- Carries a satellite survey antenna above a small robot; two per robot, 400 a year.
- Datum: the post's foot, on its axis; z up, in mm.
- Below: a 3 mm plate with a 9 mm hole. An M8 x 16 screw comes up through it.
- Above: the antenna, 0.37 kg and 152 across, with a 5/8-11 UNC socket 18 deep.
- The antenna's cable plug hangs 20 below its base, 41 from the axis. The cable needs 45 more to bend.
- Someone may grab the antenna: 100 N sideways, 38 above its base.
- It must tighten without marking the surface, and stay straight.
- Rain and road salt.

A round part with a thread at each end is a turning job. I take 6061-T6 bar, which is light and cuts a clean thread, and anodise it against salt.

The shoulder is at z 72: 20 for the plug and 52 for the cable's bend. The post is 19.5 across, so a ring of metal remains round the 15.88 stud for the antenna to seat on.

The stud is 15 long, 3 short of the socket's bottom, so the antenna closes on the shoulder. A 4 mm relief, 12.8 across, lets the thread run out. It is the thinnest section: 100 x 38 / (π x 12.8³ / 32) = 18 MPa.

The foot is tapped M8, 16 deep; the screw enters 13. A 4 mm cross hole at z 30, above the tapped hole, takes a pin to tighten the post by, so no pliers touch it.

The part in FreeCAD (millimetres):

```python
"""Antenna post."""

import FreeCAD as App
import Part
from FreeCAD import Vector

PITCH = {3: 0.5, 4: 0.7, 5: 0.8, 6: 1, 8: 1.25, 10: 1.5, 12: 1.75}
LEAD_IN = 0.5
UNC58 = (15.88, 2.309)
TOMMY = 4
POST_D = 19.5
POST_LENGTH = 72
POST_STUD = 15
POST_TAP = 16
POST_RELIEF, POST_TOMMY = (12.8, 4), 30


def tapped(point, direction, size, depth):
    """A blind thread, drilled three pitches deeper."""
    thread = Part.makeCylinder(size / 2, depth, point, direction)
    drill = round(size - PITCH[size] + 0.01, 1)
    return thread.fuse(Part.makeCylinder(drill / 2, depth + 3 * PITCH[size], point, direction))


def spin(*profile):
    """Revolves a profile of (radius, z) corners about z."""
    points = [Vector(x, 0, z) for x, z in profile]
    face = Part.Face(Part.makePolygon(points + points[:1]))
    return face.revolve(Vector(0, 0, 0), Vector(0, 0, 1), 360)


r, stud, top, neck, run = POST_D / 2, UNC58[0] / 2, POST_LENGTH + POST_STUD, POST_RELIEF[0] / 2, POST_LENGTH + POST_RELIEF[1]
# the stud is the surveyor's 5/8-11 UNC
piece = spin((0, 0), (r - LEAD_IN, 0), (r, LEAD_IN), (r, POST_LENGTH), (neck, POST_LENGTH), (neck, run), (stud, run), (stud, top - 1.5), (stud - 1.5, top), (0, top))
piece = piece.cut(tapped(Vector(0, 0, 0), Vector(0, 0, 1), 8, POST_TAP))
piece = piece.cut(Part.makeCylinder(TOMMY / 2, 2 * POST_D, Vector(0, -POST_D, POST_TOMMY), Vector(0, 1, 0)))

result = piece
Part.show(result)
```
